One corner of a cleanroom instrument, 165 mm wide and 250 mm long, needs closing between its base and the top plate's lip, 232.5 mm higher. The top plate's corner is cut by 26 mm at 45 degrees, and the cover follows it. Distances are from the sharp corner, heights from the base. Posts lie 1 mm inside the outer faces, with M3 threads on the rear face at 77.5 mm (114 and 218.5 mm high) and 60 mm (16 mm high), and on the side face at 120 mm (14 and 218.5 mm high). Neighbouring covers meet it at 82.5 mm on the rear and 125 mm on the side. A connector panel begins 64.5 mm along the rear and rises to 103 mm. The cover carries no frame load, but it is removed for service and wiped with solvent. Yearly need: 300.

The cover only closes and protects, so 1 mm 5052 sheet is enough, and this alloy bends well. Laser cutting and two 45 degree bends make the whole corner without a weld or a dedicated tool. The bends have a 2 mm inner radius.

Cutting and bending errors add up across two bends, so the cover is given room. It is 232.1 mm high, 0.2 mm short at each end. Each leg stops 0.25 mm before the middle of its face, which leaves a 0.5 mm seam with an equal neighbour. The five holes are 3.8 mm for M3 screws, 0.4 mm of play all round, and still lie under a 5.6 mm pan head.

The notch for the connector panel is open at the bottom and at the seam, so the cover comes off while the panel and its cables stay. It clears the panel by 0.5 mm at the side and top. Anodising stands the wiping; the inside is left bare where it touches the posts, to earth the cover.

CAD program (build123d, mm):

```python
"""Right rear cover."""

import math
from build123d import *

WIDTH, LENGTH, HEIGHT, CORNER = 165, 250, 240, 26
BASE_T = 5
TOP_LIP = 2.5
COVER_T, COVER_R, SEAM = 1, 2, 0.5
COVER_H = HEIGHT - TOP_LIP - BASE_T  # the room between base and lip
COVER_PLAY = 0.2
COVER_HOLE = 3.8
SEAM_SCREW, SEAM_EDGE, REAR_SEAM_V = 5, 14, 114  # from the seam, from a cover's edge, above the base
SEAM_ROWS = (SEAM_EDGE, COVER_H - SEAM_EDGE)
REAR_ROWS = (REAR_SEAM_V, COVER_H - SEAM_EDGE)
PANEL_W = 59
PANEL_H = 102
PANEL_X = -11.5
PANEL_V = 52
PANEL_GAP = 0.5
NOTCH_SCREW_U = 34
NOTCH_SCREW_V = 16
REAR_HOLES = [(s * SEAM_SCREW, v) for s in (-1, 1) for v in REAR_ROWS] + [(PANEL_X + s * NOTCH_SCREW_U, NOTCH_SCREW_V) for s in (-1, 1)]
LOW = (Align.CENTER, Align.CENTER, Align.MIN)


def level(z):
    return Plane.XY.offset(z)


def facing(points, way):
    """Places at these points whose z looks along way."""
    return [Plane(p, z_dir=way).location for p in points]


def drilled(places, d, deep=None):
    with Locations(*places):
        Hole(d / 2, deep)


END_LEG, SIDE_LEG = (WIDTH - SEAM) / 2, (LENGTH - SEAM) / 2
NOTCH_H = PANEL_V + PANEL_H / 2 + PANEL_GAP
COVERS = {  # holes in the end leg (from the middle of the face, height), and the notch for the panel (width, from, to)
    "front": ([(SEAM_SCREW, v) for v in SEAM_ROWS], None),
    "right": ([(u, v) for u, v in REAR_HOLES if u > 0], (PANEL_W / 2 + PANEL_X + PANEL_GAP, 0, NOTCH_H)),
    "left": ([(-u, COVER_H - v) for u, v in REAR_HOLES if u < 0], (PANEL_W / 2 - PANEL_X + PANEL_GAP, COVER_H - NOTCH_H, COVER_H))}


def cover(holes, notch):
    with BuildPart() as sheet:
        with BuildSketch(level(COVER_PLAY)):
            with BuildLine():
                FilletPolyline((-END_LEG, 0), (-CORNER, 0), (0, CORNER), (0, SIDE_LEG), radius=COVER_R + COVER_T)
                inner = CORNER - COVER_T * math.tan(math.radians(22.5))
                Line((0, SIDE_LEG), (-COVER_T, SIDE_LEG))
                FilletPolyline((-COVER_T, SIDE_LEG), (-COVER_T, 2 * CORNER - inner), (inner - 2 * CORNER, COVER_T), (-END_LEG, COVER_T), radius=COVER_R)
                Line((-END_LEG, COVER_T), (-END_LEG, 0))
            make_face()
        extrude(amount=COVER_H - 2 * COVER_PLAY)
        drilled(facing([(u - WIDTH / 2, 0, v) for u, v in holes], (0, -1, 0)), COVER_HOLE, 2 * COVER_T)
        drilled(facing([(0, LENGTH / 2 - SEAM_SCREW, v) for v in SEAM_ROWS], (1, 0, 0)), COVER_HOLE, 2 * COVER_T)
        if notch:
            with Locations((-WIDTH / 2, 0, notch[1])):
                Box(2 * notch[0], 4 * COVER_T, notch[2] - notch[1], align=LOW, mode=Mode.SUBTRACT)
    return sheet.part


result = cover(*COVERS['right'])
```
